Where a quadcopter's arm folds, a bolt clamps a thin-walled square tube from top to bottom. A disc spring normally keeps the pull at 186 N, which the 0.75 mm walls bear. If someone puts 0.5 N·m on the M3 nut, the pull rises to about 800 N and the tube would be crushed. We need something inside that stops this.

The tube's bore is 8.5 mm square and left as supplied. The part goes in from the open end, 11.5 mm from the pivot, and must line up with an upright sleeve of 4.46 mm that is then passed through. The sleeve stays still while the arm turns. In normal use the walls, not this part, should set the clamp. There are four arms on each craft, so 4,000 a year.

The part works only in an overload, so it must be slightly lower than the bore. I make it 8.35 mm high. It slides in with 0.15 mm to spare, and the walls can give that much before it takes the load.

It is a plain ring turned from acetal rod, which is light and slides on the sleeve without grease. The outside is 8.35 mm, the same as the height. At 8.46 mm it would have only 0.04 mm between the side walls: a fit for a reamed hole, not for a bore as supplied. In a tube 0.1 mm narrow, at 8.4 mm, such a ring would not go in. The side walls of the tube still centre the smaller ring to within about 0.08 mm in a bore of 8.5 mm, and the 4.6 mm bore has 0.14 mm of play on the sleeve, whose chamfered end draws the loose ring into line. Chamfers of 0.3 mm on the outer edges lead it into the rough bore.

At 800 N the end faces of the 8.35 mm ring, about 31 mm², see 26 MPa, well within what acetal bears for a short time. Aluminium would be stronger than needed here, and heavier.

The part in CadQuery (millimetres):

```python
"""Pivot collar."""

import cadquery as cq

TUBE, TUBE_WALL = 10, 0.75
EDGE = 0.3  # lead-in of turned pieces
POST_HOLE = 4.6
TUBE_BORE = TUBE - 2 * TUBE_WALL
COLLAR_H = TUBE_BORE - 0.15  # the pivot collar slides into the tube's raw bore, so it is as wide as it is high


def spacer_edge(d, bore):
    return round(min(EDGE, (d - bore) / 6), 1)


def make_spacer(d, bore, length):
    """A turned post or sleeve on z = 0."""
    return (
        cq.Workplane("XY")
        .circle(d / 2)
        .extrude(length)
        .edges("%CIRCLE")
        .chamfer(spacer_edge(d, bore))
        .faces(">Z")
        .workplane()
        .hole(bore)
    )


PIVOT_COLLAR = (COLLAR_H, POST_HOLE, COLLAR_H)  # inside the tube, where it backs the walls against an overtightened pivot bolt

result = make_spacer(*PIVOT_COLLAR)
```
